A straight support under a sliding baking tray; each machine has a pair, which makes 120 a year.

- Underneath: a flat table. M4 threads lie on the rail's centre line at 226, 306, 386, 466, 546 and 626 mm from the table's front edge.
- On top: a plastic wear strip, 20 mm wide and 4 mm thick. Its underside must be 20 mm above the table, and its M4 screws go down into the table's threads.
- Tray: 5 kg on the pair, up to 60 °C. It needs support from about 10 mm behind the front edge to 600 mm.
- Beside it: a chain guide, 16 mm from the centre line.
- The strip must stay clamped flat when warm.
- Egg and wet cloths; no open pockets.

The height is given and the load is small, so a stock tube is enough: 30 x 20 x 2 mm in 6063-T6, laid flat. It fills the 20 mm exactly and leaves 1 mm to the chain guide. Sawn to 680 mm, it runs from 6 to 686 mm behind the table's edge, so the tray is carried over its whole way. The ends take standard plugs.

The strip needs firm clamping, but tightening a screw through a hollow tube would squeeze its walls together. So each screw gets a spacer sleeve inside. The upper wall is opened to 8.2 mm for an 8 mm sleeve, and the lower wall has only a 4.5 mm hole. The sleeve drops in from above, stands on the lower wall and ends level with the top. The screw then presses strip, sleeve and table together. The table's six threads alone would leave the strip's front 220 mm loose: when warm, this length could lift, catch a tray and let egg in underneath. So the rail has two more such places, 66 and 146 mm behind the table's front edge, and only 60 mm stays free at either end. The table's designer is asked for an M4 thread at both places under each rail, and the strip's designer for two more countersunk 4.5 mm holes, 60 and 140 mm from the strip's front end.

All eight places are drilled in a jig.

CAD program (build123d, mm):

```python
"""Tray rail. The origin is the tube's middle: y = 0 lies 346 mm behind the table's front edge, z = 0 lies 10 mm above the table."""

from build123d import *

CLEAR = {3: 3.4, 4: 4.5, 5: 5.5, 6: 6.6, 8: 9.0}
RAIL_W = 30
RAIL_H = 20
RAIL_WALL = 2
RAIL_R = 2.5
RAIL_L = 680
RAIL_SCREW_Y = [-280 + 80 * k for k in range(8)]
SLEEVE_HOLE = 8.2
HANGING = (Align.CENTER, Align.CENTER, Align.MAX)


def blind(d, depth):
    Cylinder(d / 2, depth, align=HANGING, mode=Mode.SUBTRACT)


def tube_section(plane, w, h, wall, r):
    with BuildSketch(plane) as section:
        RectangleRounded(w, h, r)
        RectangleRounded(w - 2 * wall, h - 2 * wall, r - wall, mode=Mode.SUBTRACT)
    return section.sketch


with BuildPart() as rail:
    extrude(tube_section(Plane.XZ, RAIL_W, RAIL_H, RAIL_WALL, RAIL_R), RAIL_L / 2, both=True)
    with Locations(*[(0, y, RAIL_H / 2) for y in RAIL_SCREW_Y]):
        Hole(CLEAR[4] / 2)
        blind(SLEEVE_HOLE, 2 * RAIL_WALL)

result = rail.part
```
